A toy wheelbarrow rolls on one wheel over lawn and paving, and this is the part that touches the ground. It goes onto a rigid plastic disc whose outer band is 146 mm across and 18.4 mm wide, with rounded shoulders. Inside the band, thin stays lie flush with its sides, down to a rim of 117 mm diameter. The axle sits about 75 mm above the ground. The frame's tubes pass 28 mm either side of the wheel's middle, and 12 mm must stay free for fingers. The wheel carries up to 280 N, and sideways force when a child leans the barrow to steer. It must stay on without glue, out in sun and rain, on 60,000 barrows a year.

A solid ring this size would cool slowly and couldn't wrap the band, so the tyre is a shell, open toward the rim, injection moulded in TPE of 85 Shore A. Its wall is 2.8 mm all round.

It is moulded 150 mm across to suit the axle height. Inside it measures 144.4 mm, so the 146 mm band stretches it by 1.6 mm and it grips. The side walls reach in to 115.4 mm, close around the rim, and rest against the stays; they keep the tyre on when the wheel is pushed sideways. To pass over the band, their inner edge must stretch by 146 / 115.4, or 27%, which this soft grade allows. A stretch of 25% strips it off the mould's core.

At 24 mm wide it leaves 16 mm to each tube. The tread is crowned by 1.5 mm, with rounded 4 mm shoulders.

The model, in OpenSCAD:

```openscad
// Tyre. About z, as moulded: a shell that is open toward the rim.

$fn = 96;
fn_large = 360; // for the tread's large radii

WHEEL_D = 150;
TYRE_W = 24;
CROWN = 1.5;
SHOULDER_R = 4;
DISC_D = 117;
TYRE_WALL = 2.8; // the tyre is a shell that wraps the disc's outer band,
TYRE_STRETCH = 1.6; // which is this much larger
EDGE_R = 1;

eps = 0.01;
bore_r = (DISC_D - TYRE_STRETCH) / 2;

// The section of the ring that lies this far under the tyre's outside
module tread(inset, bore_r) {
    r = WHEEL_D / 2 - inset;
    half = TYRE_W / 2 - inset;
    crown = CROWN * pow(2 * half / TYRE_W, 2);
    crown_r = (half * half + crown * crown) / (2 * crown);
    shoulder_r = SHOULDER_R - inset;
    inner_r = bore_r - 2 * SHOULDER_R; // keeps the bore's corners sharp

    intersection() {
        offset(r = shoulder_r) offset(delta = -shoulder_r)
            intersection() {
                translate([r - crown_r, 0]) circle(r = crown_r, $fn = fn_large);
                translate([inner_r, -half]) square([r - inner_r + 1, 2 * half]);
            }
        translate([bore_r, -TYRE_W]) square([WHEEL_D / 2, 2 * TYRE_W]);
    }
}

module tyre() {
    rotate_extrude($fn = fn_large)
        // rounds the lips at the bore
        offset(r = EDGE_R) offset(delta = -EDGE_R)
            difference() {
                tread(0, bore_r);
                tread(TYRE_WALL, bore_r - eps);
            }
}

tyre();
```
